A robot's bucket pushes 51 mm cubes of 60 g out of its end. A servo swings this arm down beside that end, as a ramp. Sizes are in mm from the pivot.

- It is upright at rest, and turned 115° outward when lowered.
- Two standoffs with M3 threads carry it, at 38.5 and 57.5 up the arm. From the plane of their ends, the cubes lie 11 to 62 toward the bucket.
- The bucket ends 52 outward, its floor 19.5 below the pivot.
- Each cube's middle must get at least 133 outward before it drops. Nothing may block its way.
- The tip pushes a 3 N lever 205 outward.
- Upright, a rail stands 16 inboard, up to 168 high. Total height is at most 248.
- The servo stalls at 1.3 N m. One is needed a year.

One bent sheet can be both arm and ramp. I choose 3 mm 5052-H32, laser-cut, bent and painted, since it takes an inside radius of one thickness without cracking.

Lowered, the arm falls at 25° to the bucket's floor. A flange along its lower edge, from 82.8 to 159 mm, is the ramp. It starts 16 mm beyond the bucket, and a cube tips off with its middle 137 to 148 outward, depending on friction. The flange reaches 41 mm from the standoffs' plane. The cubes' middles lie at 36.5, so it carries them with 4.5 to spare.

Above the rail, the arm bends 45° inboard within its own plane. Lowered, this head rises over the cubes' path and clears them by about 8 mm. A second flange at its end meets the lever, up to 232 outward. There 3 N asks 0.7 N m of the servo.

The standoffs' screws are countersunk on the cubes' side.

CAD program (OpenSCAD, mm):

```openscad
// Side arm. x runs up the arm and y inward; the flanges stand to +z.

$fn = 96;

PLATE = 3;
CORNER = 3;
CLEAR = 3.4;
SINK = 6.8;  // ISO 10642 M3 head
ARM_W = 25.4;
LINK_POSTS = [38.5, 57.5];
ARM_FOOT = 31.5;
ARM_KNEE = [177, 172];  // on its outer and inner edge
ARM_TIP = 82.5;
FLANGE = 38;
LOW_FLANGE = [82.8, 159];
ARM_LEAN = 45;  // the tip leans in over the slide, so that it stands clear above the cubes when lowered
TIP_FLANGE = 45;

half = ARM_W / 2;
t = PLATE / 2;
root = ARM_TIP - 4 * t - 4;  // the tip's flange is bent off 4 beyond this
eps = 0.01;

// The arc that rounds corner p, on the way from a to b.
function rounded(a, p, b) =
    let (
        u = (p - a) / norm(p - a),
        v = (b - p) / norm(b - p),
        turn = atan2(u.x * v.y - u.y * v.x, u * v),
        side = sign(turn),
        r = side * p[2],
        heading = atan2(u.y, u.x),
        start = [p.x, p.y] - u * (r * tan(turn / 2)),
        centre = start + r * [-u.y, u.x],
        steps = $fn / 4
    )
    [for (i = [0:steps])
        let (h = heading + turn * i / steps)
        centre + r * [sin(h), -cos(h)]];

function flat(p) = [p[0], p[1]];

function corner(a, p, b) =
    len(p) > 2
        ? let (
            q = flat(p),
            u = (q - flat(a)) / norm(q - flat(a)),
            v = (flat(b) - q) / norm(flat(b) - q),
            turn = atan2(u[0] * v[1] - u[1] * v[0], u * v),
            r = sign(turn) * p[2],
            heading = atan2(u[1], u[0]),
            centre = q - u * (r * tan(turn / 2)) + r * [-u[1], u[0]],
            steps = $fn / 4
          )
          [for (i = [0:steps])
              let (h = heading + turn * i / steps)
              centre + r * [sin(h), -cos(h)]]
        : [p];

// A face from its corners, [x, y] or [x, y, radius].
module outline(points) {
    n = len(points);
    polygon([for (k = [0:n - 1])
        each corner(points[(k + n - 1) % n], points[k], points[(k + 1) % n])]);
}

// The section of a bent sheet, which runs out along x and then stands up.
module bent(from, to) {
    outline([
        [from, 0],
        [to, 0, 4 * t],
        [to, PLATE + FLANGE],
        [to - PLATE, PLATE + FLANGE],
        [to - PLATE, PLATE, 2 * t],
        [from, PLATE]
    ]);
}

// A countersunk hole through the plate.
module screw_hole() {
    sink = (SINK - CLEAR) / 2;
    translate([0, 0, -eps])
        cylinder(d = CLEAR, h = PLATE + 2 * eps);
    translate([0, 0, PLATE - sink])
        cylinder(r1 = CLEAR / 2, r2 = SINK / 2 + eps, h = sink + eps);
}

tip = [for (y = [0, TIP_FLANGE])
    [ARM_KNEE[0] + root * cos(ARM_LEAN) - y * sin(ARM_LEAN),
     -half + root * sin(ARM_LEAN) + y * cos(ARM_LEAN)]];

module plate() {
    difference() {
        linear_extrude(PLATE)
            outline([
                [ARM_FOOT, -half, CORNER],
                [ARM_KNEE[0], -half, 16],
                tip[0],
                tip[1],
                [ARM_KNEE[1], half, 6],
                [ARM_FOOT, half, CORNER]
            ]);
        for (x = LINK_POSTS)
            translate([x, 0, 0])
                screw_hole();
    }
}

module low_flange() {
    translate([LOW_FLANGE[1], 0, 0])
        rotate([90, 0, -90])
            linear_extrude(LOW_FLANGE[1] - LOW_FLANGE[0])
                bent(half - 1, half + 4 * t);
}

module tip_flange() {  // a round bend
    translate([ARM_KNEE[0], -half, 0])
        rotate(ARM_LEAN)
            translate([0, TIP_FLANGE, 0])
                rotate([90, 0, 0])
                    linear_extrude(TIP_FLANGE)
                        bent(root - eps, ARM_TIP);
}

union() {
    plate();
    low_flange();
    tip_flange();
}
```
